All cords of a moving mannequin plug in at its lower back. Design the cover that carries the sockets and closes the opening.

The opening is a round hole, 86 mm across, in a 4 mm plastic wall; its centre is the datum. The back is hollow there: the skin lies about 8 mm further to the rear 60 mm above the centre, and about 5 mm further 58 mm below it. Clothes hang over it, so stay within 130 mm across and 25 mm behind the skin at the centre.

It holds five panel sockets: power with a 21 mm thread, the stop box with 16 mm, and USB and two servo leads with 12 mm each. Their threads are 11 mm long and their nuts 25, 19 and 15 mm across flats. They reach up to 22 mm inward. All plugs must go in side by side, straight from the rear. The power, stop and USB cords are tied at floor level, so only plugging forces act on their sockets. The two servo leads run outside to the right elbow and the neck, and a snag can pull on theirs. It comes off for service: the wall has three M3 inserts for it, 50.5 mm from the centre, one straight below and the others 120 degrees to each side of that. 40 a year.

The sockets want a flat panel and the back is curved, so one piece has to turn the one into the other. Sintered PA12 does this without a tool, and is painted to match the skin.

The outer face is flat, 116 mm across, and stands about 18 mm behind the skin at the centre. The rim's inner side follows the back, so it closes without a gap. Behind the sockets the plate is hollowed to 3 mm, which suits their 11 mm threads and nuts. An 85 mm spigot centres it in the 86 mm hole.

Power sits alone, 22 mm below the centre. The stop and USB sockets lie above, and the two lead sockets 27 mm to each side, so nuts and plugs clear each other. Each hole is 0.3 mm over its thread. A tug of 100 N straight to the rear on a servo lead bends the 3 mm panel with some 12 MPa, perhaps twice that beside the holes; sintered PA12 bears over 40. A snag can also pull sideways, at the end of a plug that stands 30 mm out. That is 3000 N mm on a nut of 7.5 mm radius, or roughly 3000 / (7.5 x 3²) = 44 MPa even without the holes' effect, so the panel as drawn can crack. The hollow must end 5 mm short of the outer face: this brings the stress to 16 MPa, perhaps 32 beside the holes, and leaves 6 mm of thread for the nut.

Three M3 screws near the rim hold the plate. Their heads are sunk until 4.5 mm of plastic remains under them, so short screws reach the wall.

CAD program (build123d, mm):

```python
"""Port plate, placed as on the figure: the origin is on the floor, z is up and the rear is -x. The hole's centre is at y = 0, z = 1140, where the skin lies at about x = -62."""

import functools
import math
from bisect import bisect
from itertools import accumulate
from build123d import *

SIDES = (-1, 1)
SHOULDER_Z = 1450
WAIST_Z = 1050
NECK_TOP = 1600
FACE_Y = 187
EDGE_R, INNER_R = 4, 2
TORSO_ROWS = [
    (WAIST_Z, -75, 118, 150, 22, 2.35, 2.35),
    (1090, -66, 117, 144, 26, 2.5, 2.3),
    (1140, -62, 113, 139, 26, 2.6, 2.3),
    (1200, -71, 114, 144, 22, 2.6, 2.4),
    (1270, -86, 117, 156, 16, 2.6, 2.4),
    (1330, -98, 116, 169, 10, 2.6, 2.4),
    (1375, -104, 110, 183, 9, 2.5, 2.4),
    (1420, -106, 100, 201, 10, 2.3, 2.4),
    (1460, -103, 85, 207, 11, 2.2, 2.45),
    (1488, -98, 71, 197, 9, 2.1, 2.4),
    (1508, -93, 62, 165, 0, 2.1, 2.1),
    (1530, -86, 57, 121, -14, 2.2, 2),
    (1550, -78, 57, 84, -14, 2.2, 2),
    (1572, -66, 60, 63, -4, 2, 2),
    (NECK_TOP, -62, 62, 61, 0, 2, 2)]
TORSO_SWELLS = [
    (1, 74, 1345, 66, 64, 38, 13, 3, 0.15),  # breast
    (1, 34, 1245, 32, 28, 28, 2, 2, 0),  # upper belly
    (1, 34, 1190, 32, 28, 28, 2, 2, 0),  # middle belly
    (1, 0, 1105, 70, 40, 30, 4, 2, 0),  # lower belly
    (1, 0, 1140, 16, 16, 16, -3, 2, 0),  # navel
    (1, 80, 1488, 56, 14, 16, 2, 2, 0),  # collarbone
    (1, 0, 1508, 22, 24, 18, -3, 2, 0),  # throat
    (-1, 80, 1410, 52, 60, 70, 7, 2, 0),  # shoulder blade
    (-1, 0, 1300, 28, 150, 110, -4, 2, 0)]  # spine
M3_CLEAR = 3.4
PORT_Z = 1140
PORT_HOLE = 86
COVER_LAP = 15
COVER_T = 3
PORT_X = -80
STOP_AT, POWER_AT, USB_AT, LEAD_SOCKET = (12, 24, 16), (0, -22, 21), (-14, 23, 12), 12  # y, z, hole
LEAD_PORTS = [(side * 27, -3, LEAD_SOCKET) for side in SIDES]  # for the two leads that run outside: the right elbow's and the neck's


def between(rows, z):
    """The row at z, on curves that pass through the given rows and never overshoot them."""
    k = min(max(sum(r[0] <= z for r in rows) - 1, 0), len(rows) - 2)
    rate = lambda j: [(v - u) / (rows[j + 1][0] - rows[j][0]) for u, v in zip(rows[j], rows[j + 1])]
    slope = lambda j: [2 * p * q / (p + q) if p * q > 0 else 0 for p, q in zip(rate(max(j - 1, 0)), rate(min(j, len(rows) - 2)))]
    h = rows[k + 1][0] - rows[k][0]
    t = (z - rows[k][0]) / h
    return [(1 + 2 * t) * (1 - t) ** 2 * a + t * (1 - t) ** 2 * h * p + t * t * (3 - 2 * t) * b + t * t * (t - 1) * h * q for a, b, p, q in zip(rows[k], rows[k + 1], slope(k), slope(k + 1))]


def blend(rows, step):
    """Faired rows at even steps along the surface."""
    rise = (rows[-1][0] - rows[0][0]) / 600
    fine = [between(rows, rows[0][0] + rise * k) for k in range(601)]
    run = [0, *accumulate(math.hypot(rise, 0.7 * max(abs(v - u) for u, v in zip(a[1:5], b[1:5]))) for a, b in zip(fine, fine[1:]))]
    count = round(run[-1] / step)
    spots = [(bisect(run, s := run[-1] * k / count) - 1, s) for k in range(1, count)]
    out = [fine[0], *(between(rows, fine[i][0] + rise * (s - run[i]) / (run[i + 1] - run[i])) for i, s in spots), fine[-1]]
    return [out[0], *([(a + 4 * b + c) / 6 for a, b, c in zip(*three)] for three in zip(out, out[1:], out[2:])), out[-1]]


def oval(count, back, front, inner=0):
    """Points round a unit section. Fullness 2 is an ellipse; inner adds to it on the -y side."""
    for k in range(count):
        u, v = -math.cos(2 * math.pi * k / count), -math.sin(2 * math.pi * k / count)
        n = (back + front) / 2 + (front - back) / 2 * u + inner * min(v, 0) ** 2
        r = (abs(u) ** n + abs(v) ** n) ** (-1 / n)
        yield u * r, v * r


def relief(swells, u, y, z):
    """Muscles stand out along x only, so that they leave the mould."""
    lift = 0
    for side, yc, zc, wide, above, below, high, firm, slant in swells:
        for hand in SIDES if yc else (1,):
            dy = hand * y - yc
            dz = z - zc - slant * dy
            lift += side * high * math.sin(math.pi / 2 * max(side * u, 0)) ** 2 * math.exp(-math.hypot(dy / wide, dz / (above if dz > 0 else below)) ** firm)
    return lift


def run_out(net, low=5, high=5):
    """Further sections past the ends, which are cut off again."""
    on = lambda end, near, k: [p + Vector((p.X - q.X) * s, (p.Y - q.Y) * s, (p.Z - q.Z) * k) for p, q in zip(end, near) for s in [2 * (1 - 0.6 ** k)]]
    return [*(on(net[0], net[1], k) for k in range(low, 0, -1)), *net, *(on(net[-1], net[-2], k) for k in range(1, high + 1))]


def torso_net():
    net = []
    for z, back, front, half, widest, n_back, n_front in blend(TORSO_ROWS, 12):
        mid = (back + front) / 2
        net.append([Vector(mid + (front - mid) * u + (widest - mid) * (1 - u * u) + relief(TORSO_SWELLS, u, half * v, z), half * v, z) for u, v in oval(56, n_back, n_front)])
    return run_out(net)


def inset(net, wall):
    """The same sections, one wall further in."""
    out = []
    for i, ring in enumerate(net):
        below, above = net[max(i - 1, 0)], net[min(i + 1, len(net) - 1)]
        normals = [(ring[(k + 1) % len(ring)] - ring[k - 1]).cross(above[k] - below[k]).normalized() for k in range(len(ring))]
        if i in (0, len(net) - 1):
            normals = [Vector(n.X, n.Y, 0) / (1 - n.Z ** 2) for n in normals]
        out.append([p - n * wall for p, n in zip(ring, normals)])
    return out


def section(ring, seam):
    ring, half = ring[seam:] + ring[:seam], len(ring) // 2
    way = lambda k: (ring[k + 1] - ring[k - 1]) * (2 / 3) - (ring[k + 2] - ring[k - 2]) / 12
    steps = list(range(half + 1))
    return Wire([Edge.make_spline(ring[:half + 1], [way(0), way(half)], parameters=steps, scale=False),
                 Edge.make_spline(ring[half:] + ring[:1], [way(half), way(0)], parameters=steps, scale=False)])


def skin(net, wall=0, seam=0):
    return Solid.make_loft([section(ring, seam) for ring in (inset(net, wall) if wall else net)])


def slab(x=(-400, 400), y=(-400, 400), z=(-400, 1700)):
    return Solid.make_box(x[1] - x[0], y[1] - y[0], z[1] - z[0], Plane((x[0], y[0], z[0])))


def rod(d, z0, z1, at=Location()):
    return at * Solid.make_cylinder(d / 2, z1 - z0, Plane.XY.offset(z0))


def facing(origin, way):
    """A place whose z points that way."""
    return Location(Plane(origin, z_dir=way))


def polar(r, angle, z=0):
    return Vector(r * math.cos(math.radians(angle)), r * math.sin(math.radians(angle)), z)


def strike(body, origin, way):
    """Where a line from inside leaves the body."""
    origin, way = Vector(origin), Vector(way).normalized()
    return max((p for p, _ in body.find_intersection_points(Axis(origin, way))), key=lambda p: (p - origin).dot(way))


@functools.cache
def torso_body(wall=0):
    body = (skin(torso_net(), wall, -10) & slab(y=(wall - FACE_Y, FACE_Y - wall), z=(WAIST_Z + wall, NECK_TOP - wall))).solid()
    rims = [e for f in body.faces().filter_by(GeomType.PLANE) if f.center().Z > SHOULDER_Z - 50 for e in f.edges()]
    return body.fillet(INNER_R, body.faces().filter_by(Plane.XY).edges()) if wall else body.fillet(EDGE_R, rims)


def patch(body, outline, gap, thickness):
    """A layer that lies on the body, under a flat outline that hovers over it."""
    way = outline.normal_at()
    top = max((body & Solid.extrude(outline, way * -60)).faces().filter_by(GeomType.BSPLINE), key=lambda f: f.area)
    return Solid.extrude(Pos(way * gap) * top, way * thickness)


def cover_seats(z, hole, count):
    """Screws of a cover on the back: places on the torso's skin, with z rearward."""
    spots = [polar((hole + COVER_LAP) / 2, 90 + 180 / count + 360 * k / count) for k in range(count)]
    return [facing(strike(torso_body(), (0, p.X, z + p.Y), (-1, 0, 0)), (-1, 0, 0)) for p in spots]


@functools.cache
def port_seats():
    return cover_seats(PORT_Z, PORT_HOLE, 3)


def port_at(port, depth=0):
    return facing((PORT_X + depth, port[0], PORT_Z + port[1]), (-1, 0, 0))


def back_layer(z, d, gap, thickness):
    return patch(torso_body(), Face(Wire.make_circle(d / 2, Plane((between(TORSO_ROWS, z)[1] - 15, 0, z), z_dir=(-1, 0, 0)))), gap, thickness)


at = facing((0, 0, PORT_Z), (-1, 0, 0))
with BuildPart() as plate:
    add(back_layer(PORT_Z, PORT_HOLE + 2 * COVER_LAP, 0.05, 30) & slab(x=(PORT_X, 0)))
    add(rod(PORT_HOLE - 1, 55, -PORT_X - 1, at))  # spigot
    add(rod(PORT_HOLE - 6, 0, -PORT_X - COVER_T, at), mode=Mode.SUBTRACT)
    add([rod(port[2] + 0.3, -5, 1, port_at(port)) for port in (STOP_AT, POWER_AT, USB_AT, *LEAD_PORTS)], mode=Mode.SUBTRACT)
    add([rod(M3_CLEAR, -3, 30, p) for p in port_seats()] + [rod(8, COVER_T + 1.5, 30, p) for p in port_seats()], mode=Mode.SUBTRACT)

result = plate.part
```
